This part closes the top of a hand pipette's housing, above the control board. Heights are from the board's upper face, depths from the dial axis.

- Housing opening: about 26 mm wide at the axis, rounding to an end about 36 behind. Its rim is 15.4 high at the axis, 13.8 at 16 behind, 8.9 at 25 and 0.4 at 33. In front, the cover itself forms the outer wall, down to 6.4.
- Front panel: top edge at 9.8. Its 8 mm wide tongue reaches 11.5, 1.7 under the skin, and must be held in.
- Encoder: 12 mm square, shoulder at 12.0, M9 bush up to 17.9, nut 2 thick. The dial is 18.8 across, its underside at 15.8.
- Micro USB: 23.5 behind, where the board is 14 wide and ends 27.5 behind; the plug's grip, 11 × 8.5, comes down to 5.
- Reset switch: 14 behind, worked with a pin.
- Housing bosses: 9.5 either side, 16 behind, tops at 9.8, for 1.7 × 5 screws.
- Frame ends: 10.2 either side, at 1.6; they must not lift.

The plug's pull must not bend the board. Wiped with ethanol; 6,000 a year.

The cover has to close a curved opening and also locate what lies beneath. One injection moulding in PC-ABS does both. It is a lid 1.6 mm thick at the axis and up to 1.95 mm on the slope behind, let into the housing's rim with 0.1 mm of gap.

A 12 mm boss comes down to the encoder's shoulder. The nut then clamps 3.4 mm of plastic, and the 5.9 mm bush still has 0.5 mm to spare. Counterbores sink the two screw heads and leave 1.2 mm under them.

The USB well is 11.2 × 8.8 mm at its mouth and ends 4.8 mm above the board, so the plug goes fully home. Two feet beside the socket reach down to the board and take the plug's pull. Two posts end 0.1 mm above the frame and keep it down. The front rim overlaps the panel's tongue.

The cavity forms the crown and its wells. The gate lies 7.7 mm from the dial axis, where a dial can cover it.

The model, in build123d:

```python
"""Top cover, let into the top of the body, which is the housing. The fascia is the front panel, the hook the housing's overhang behind.
Y runs up and Z forward: the dial axis is at x = z = 0, the board's upper face at y = 178.6."""

import math
from functools import cache
from build123d import *

DRAFT = 0.6
SLOPE = math.tan(math.radians(DRAFT))
GAP = 0.1  # at seams
NUT_Y = 75
NUT_H = 10
WALL = 1.6
BODY_Y = NUT_Y + NUT_H
TOP_Y = 194
TOP_EDGE = 1.8
HANDLE = [((BODY_Y, -13), (BODY_Y, 12), 11, 12, 0.62), ((90, -13.15), (90, 12.4), 10.9, 12.25, 0.62), ((99, -13.4), (99, 13.1), 10.7, 12.7, 0.62),
          ((112, -13.75), (112, 14.05), 10.4, 13.3, 0.63), ((128, -14.15), (128, 15), 10, 13.9, 0.64), ((144, -14.5), (146, 15.65), 9.5, 14.3, 0.65),
          ((156, -14.75), (162, 16), 9, 14.7, 0.66), ((164, -15), (177, 16.2), 8.5, 15.8, 0.68), ((169.3, -15.5), (191, 16.4), 7.7, 17.8, 0.7),
          ((172.6, -16.6), (205, 16.4), 6.8, 20.5, 0.72), ((174.4, -18.8), (218, 13), 6, 23, 0.74), ((175, -22), (227, 0), 5.5, 23, 0.74),
          ((173.6, -27.5), (227, -20), 5.2, 22, 0.74), ((170.3, -34), (220, -40), 5, 20, 0.74), ((167, -39), (213, -52), 5, 19, 0.74), ((164.5, -42.5), (208, -58), 5, 18, 0.74)]
FRONT_FULLNESS = 0.63
CROWN = [(TOP_Y, -6), (192.4, -16), (187.5, -25), (179, -33), (170, -38), (158, -41)]  # the back of the hook
FOREHEAD = [(TOP_Y, 6), (190.5, 19)]
FASCIA_Y, FASCIA_TOP_Y, FASCIA_EDGE = 122.7, 188.4, [(122, 10.8), (155, 5.3), (189.3, 2.7)]
BROW_Y = 185  # the cover carries the rim above the fascia
COVER_SCREWS, COVER_SEAT_Y = [(-9.5, -16), (9.5, -16)], 189.6
USB_Z, USB_Y, RESET_Z = -23.5, 183.4, -14
RAIL_X = 9
PCB_T = 1
TOP_BOARD_Y = 177.6
ENCODER_W = 12
ENCODER_H = 12
ENCODER_BUSH_D = 9
ENCODER_Y = TOP_BOARD_Y + PCB_T
FRAME_TOP_Y = ENCODER_Y + 1.6


def turned(*points):
    """A solid of revolution about Z, from (radius, z) points."""
    with BuildPart() as part:
        with BuildSketch(Plane.XZ):
            Polygon(*points, align=None)
        revolve(axis=Axis.Z)
    return part.part


def post(d, z0, z1):
    """A round post or core pin, d across at z0, that narrows by the draft toward z1."""
    return turned((0, z0), (d / 2, z0), (d / 2 - abs(z1 - z0) * SLOPE, z1), (0, z1))


def slab(x, y, z):
    """A block between pairs of coordinates."""
    (x0, x1), (y0, y1), (z0, z1) = sorted(x), sorted(y), sorted(z)
    return Solid.make_box(x1 - x0, y1 - y0, z1 - z0, Plane((x0, y0, z0)))


def rib(x, y, z0, z1, draft=DRAFT):
    """A block that narrows by the draft from z0 toward z1."""
    with BuildPart() as part:
        with BuildSketch(Plane.XY.offset(z0)):
            with Locations((sum(x) / 2, sum(y) / 2)):
                Rectangle(abs(x[1] - x[0]), abs(y[1] - y[0]))
        extrude(amount=z1 - z0, taper=draft)
    return part.part


def along(y=0, x=0, z=0):
    """Lays a piece's Z along the pipette's axis."""
    return Pos(x, y, z) * Rot(-90, 0, 0)


def half_width(p):
    """The handle widens toward the top, and the hook narrows toward its end."""
    return 11.5 + 0.04 * (p.Y - BODY_Y) - 0.00011 * (p.Y - BODY_Y) ** 2 - max(-p.Z - 12, 0) ** 2 / 240 + max(-p.Z - 4, 0) * max(p.Y - 182, -5) / 800


@cache
def handle_form(inset):
    """Handle and hook in one loft, inset from the skin, before the crown is cut."""
    sections = []
    for rear, front, rear_depth, front_depth, full in HANDLE:
        a, d = Vector(0, *rear), Vector(0, front[0], front[1] - inset)
        way = (d - a).normalized()
        a += way * inset
        b, c = a + way * (rear_depth - inset), d - way * (front_depth - inset)
        edges = []
        for s in (1, -1):
            out = lambda p, share=1: p + Vector(s * share * (half_width(p) - inset), 0, 0)
            side = (out(c) - out(b)) / (c - b).length
            back, ahead = side * full * (b - a).length, side * FRONT_FULLNESS * (d - c).length
            edges += [Edge.make_bezier(a, out(a, full), out(b) - back, out(b)), Edge.make_bezier(out(b), out(b) + back / 9, out(c) - ahead / 9, out(c)),
                      Edge.make_bezier(out(c), out(c) + ahead, out(d, FRONT_FULLNESS), d)]
        sections.append(Wire(edges))
    return Solid.make_loft(sections)


@cache
def under_crown(inset):
    """All that lies below the top of handle and hook."""
    back, front = [(y - inset, z + 0.7 * inset) for y, z in CROWN], [(y - inset, z) for y, z in FOREHEAD]
    with BuildPart() as part:
        with BuildSketch(Plane.YZ):
            with BuildLine():
                Spline(*back, tangents=[(0, -1), (-0.99, -0.15)])
                TangentArc(*front, tangent=(0, 1))
                Line(back[0], front[0])
                Polyline(back[-1], (0, back[-1][1]), (0, front[1][1]), front[1])
            make_face()
        extrude(amount=60)
    return Pos(-30, 0, 0) * part.part


@cache
def handle_skin():
    with BuildPart() as part:
        add(handle_form(0))
        add(under_crown(0), mode=Mode.INTERSECT)
        top = [f for f in part.faces() if f.bounding_box().max.Y > TOP_Y - 0.1 and f.normal_at().Y > 0.4]
        fillet([e for e in ShapeList(e for f in top for e in f.edges()) if sum(e in f.edges() for f in top) == 1], TOP_EDGE)
    return part.part


@cache
def fascia_mask(grow):
    """The fascia's outline as seen from the side, and its round lower end."""
    low, _, high = FASCIA_EDGE
    with BuildPart() as part:
        with BuildSketch(Plane.YZ) as side:
            with BuildLine():
                ThreePointArc(*FASCIA_EDGE)
                Polyline(high, (FASCIA_TOP_Y - 1.5, 40), (low[0], 40), low)
            make_face()
            for corner, radius in ((high, 4), (low, 3.5)):
                fillet(side.vertices().sort_by_distance((*corner, 0))[0], radius)
            if grow:
                offset(amount=grow, kind=Kind.INTERSECTION)
        extrude(amount=40)
        with BuildSketch():
            with Locations((20, FASCIA_Y + 50)):
                Ellipse(33 + grow, 50 + grow, rotation=180)
        extrude(amount=50, mode=Mode.INTERSECT)
    return Pos(-20, 0, 0) * part.part


def brow_mask(grow):
    return along() * rib((-20, 20), (-30, grow - FASCIA_EDGE[2][1] + 1.6), TOP_Y + 10, BROW_Y - grow)


def cover_wells():
    """Counterbores, and the well for a micro USB plug"""
    return [*(along(0, x, z) * post(3.7, TOP_Y + 2, COVER_SEAT_Y) for x, z in COVER_SCREWS), along(z=USB_Z) * rib((-5.7, 5.7), (-4.5, 4.5), TOP_Y + 2, USB_Y)]


with BuildPart() as room:
    add(handle_form(WALL))
    add(under_crown(WALL), mode=Mode.INTERSECT)
    add([along(0, x, z) * post(5.6, TOP_Y, COVER_SEAT_Y - 1.2) for x, z in COVER_SCREWS], mode=Mode.SUBTRACT)
    add(along(z=USB_Z) * rib((-7, 7), (-5.8, 5.8), TOP_Y, USB_Y - 1.3), mode=Mode.SUBTRACT)
    add([along() * post(ENCODER_W, TOP_Y, ENCODER_Y + ENCODER_H), along(z=RESET_Z) * post(3.8, TOP_Y, USB_Y + 1)], mode=Mode.SUBTRACT)
    for s in (-1, 1):  # feet beside the socket bear its pull; posts keep the frame's ends down
        add(along(z=USB_Z) * rib((s * 5.3, s * 6.8), (-2, 3), USB_Y - 1, ENCODER_Y), mode=Mode.SUBTRACT)
        add(along(0, s * (RAIL_X + 1.2), -1) * post(2.8, TOP_Y, FRAME_TOP_Y + GAP), mode=Mode.SUBTRACT)
with BuildPart() as reach:
    add([handle_form(WALL + GAP), brow_mask(0)])
    add([fascia_mask(GAP), slab((-20, 20), (0, 170), (-50, 30))], mode=Mode.SUBTRACT)
with BuildPart() as part:
    add(handle_skin())
    add(room.part, mode=Mode.SUBTRACT)
    add(reach.part, mode=Mode.INTERSECT)
    add(cover_wells(), mode=Mode.SUBTRACT)
    add([along(0, x, z) * post(d, TOP_Y + 1, USB_Y) for x, z, d in [(0, 0, ENCODER_BUSH_D + 0.2), (0, RESET_Z, 1.6), *((x, z, 2.1) for x, z in COVER_SCREWS)]], mode=Mode.SUBTRACT)
    add(slab((-4.1, 4.1), (USB_Y - 2, USB_Y + 1), (USB_Z - 1.7, USB_Z + 1.7)), mode=Mode.SUBTRACT)

result = part.part
```
